Closes the filling neck of a 10 litre spray tank on a drone. It is opened at every refill, with wet gloves. Datum: the neck's mouth, z up.

- Neck: 96 mm outside; two turns of thread, 101 mm over the crests, pitch 6 mm, between about z = −21 and −9
- Neck flange at z = −26, with a 2 mm thick tether ring lying on it
- Foam ring, 3 mm thick, to be squeezed to 2 mm on the mouth
- Breather valve in the centre: M12 × 1.5, 8 mm long, 22 mm across its hexagon
- The tether's 2 mm thick eye, bore 18.6 mm, must turn freely under the breather
- Splashing liquid, 0.02 bar; pesticides, fertiliser, sun
- 4,000 a year

Pressure is negligible: 0.02 bar on the mouth is about 13 N. Chemicals and handling decide, so the cap is moulded in polypropylene.

The skirt ends at z = −22, which leaves 2 mm above the tether ring. Its thread overlaps the neck's by about 2 mm radially, a coarse hold that tolerates dirt. I mould the skirt plain and cut the thread on a lathe, with a relief at its inner end; that saves an unscrewing core. The skirt keeps 1.9 mm behind the groove, and 32 ribs give wet gloves a grip.

The top is 2.6 mm thick and its underside stands 2 mm above the mouth, the foam's squeezed height. A ring and six spokes, 1.5 mm high, stiffen it.

In the centre an 18 mm boss carries the breather. It rises 2.5 mm above the ribs, so the 2 mm eye stays free when the valve is tight. The mould's gate sits at this centre and disappears when the hole is drilled and tapped.

CAD program (CadQuery, mm):

```python
"""Filler cap."""

from math import radians, tan
import cadquery as cq

DRAFT, RIB_DRAFT = 1, 0.6
FILLER_D = 96
NECK_PITCH, NECK_TURNS, NECK_BEAD, NECK_TIP, NECK_START, NECK_PLAY = 6, 2, 2.5, 1.5, 9, 0.3  # a canister's thread, which engages 2 mm or more
CAP_WALL = 2.6
CAP_SKIRT = 22
CAP_RIB = 1.5
SEAL_SQUEEZED = 2
SKIRT_WALL, CAP_RELIEF = 1.9, (-8, -1)  # behind the thread, and its run-out
BREATHER_D = 12
BREATHER_BOSS_D = 18
TETHER_T = 2


def taper(height, angle=DRAFT):
    return abs(height) * tan(radians(angle))


def boss(d, z0, z1):
    """A drafted pin that is d across at its free end z1."""
    return cq.Workplane(obj=cq.Solid.makeCone(d / 2 + taper(z1 - z0), d / 2, z1 - z0, cq.Vector(0, 0, z0)))


def neck_turn(d, grow=0):
    """One turn of a neck's thread, up from z = 0; grow widens it upward and outward into the cap's groove."""
    root, crest = d / 2 - 0.4, d / 2 + NECK_BEAD + grow
    low = taper(grow, 15) - NECK_TIP / 2
    high, flank = low + NECK_TIP + grow, taper(crest - root, 15)
    helix = cq.Wire.makeHelix(NECK_PITCH, NECK_PITCH, d / 2)
    return (
        cq.Workplane("XZ")
        .polyline([(root, low - flank), (crest, low), (crest, high), (root, high + flank)])
        .close()
        .sweep(helix, isFrenet=True)
        .rotate((0, 0, 0), (0, 0, 1), 180)
    )


CAP_TOP = SEAL_SQUEEZED + CAP_WALL
TETHER_EYE = CAP_TOP + CAP_RIB  # above the neck's top
BREATHER_SEAT = TETHER_EYE + TETHER_T + 0.5


def cap_bore(d):
    """The radius on the crests of a cap's thread."""
    return d / 2 + NECK_PLAY


def cap_groove(d):
    return cap_bore(d) + NECK_BEAD


def cap_shell(d, grips):
    """A cap for a neck of d whose top is z = 0, before the thread is cut."""
    bore, r, lean = cap_bore(d), cap_groove(d) + SKIRT_WALL, taper(CAP_SKIRT, RIB_DRAFT)
    shell = (
        cq.Workplane("XZ")
        .polyline([
            (0, SEAL_SQUEEZED),
            (bore, SEAL_SQUEEZED),
            (bore + lean, NECK_BEAD - CAP_SKIRT),
            (cap_groove(d) + 0.2, -CAP_SKIRT),
            (r + 0.3, -CAP_SKIRT),
            (r, CAP_TOP),
            (0, CAP_TOP),
        ])
        .close()
        .revolve(360, (0, 0, 0), (0, 1, 0))
        .faces(">Z")
        .edges("%CIRCLE")
        .fillet(2)
    )
    ribs = (
        cq.Workplane("XY", origin=(0, 0, -CAP_SKIRT))
        .polarArray(r, 0, 360, grips)
        .rect(2.6, 2.4)
        .extrude(CAP_SKIRT + SEAL_SQUEEZED, taper=RIB_DRAFT)
    )
    return shell.union(ribs)


def filler_moulding():
    top = cq.Workplane("XY", origin=(0, 0, CAP_TOP))
    ring = top.circle(FILLER_D / 2 - 4).circle(FILLER_D / 2 - 6).extrude(CAP_RIB)
    spokes = top.polarArray(FILLER_D / 4 + 2, 0, 360, 6).rect(FILLER_D / 2 - 14, 2).extrude(CAP_RIB)
    hub = top.circle(BREATHER_BOSS_D / 2 + 2).extrude(CAP_RIB)
    return (
        cap_shell(FILLER_D, 32)
        .union(ring.union(hub).union(spokes))
        .union(boss(BREATHER_BOSS_D, CAP_TOP, BREATHER_SEAT))
        .cut(cq.Workplane("XY").circle(BREATHER_D / 2).extrude(15, both=True))
    )


moulding = filler_moulding()
d = FILLER_D

groove, (low, high), r = neck_turn(d, NECK_PLAY), CAP_RELIEF, cap_groove(d) + 0.1
relief = (
    cq.Workplane("XZ")
    .polyline([(0, low - 3), (r - 3, low - 3), (r, low), (r, high), (0, high)])
    .close()
    .revolve(360, (0, 0, 0), (0, 1, 0))
)
cap = moulding.cut(relief)  # chamfered, so that the thread ends without a fin

above = cq.Workplane("XY", origin=(0, 0, low + 3)).box(2 * d, 2 * d, 20, centered=(True, True, False))
for k in range(NECK_TURNS + 2):
    cap = cap.cut(groove.translate((0, 0, -NECK_START - k * NECK_PITCH)).cut(above))

result = cap
```
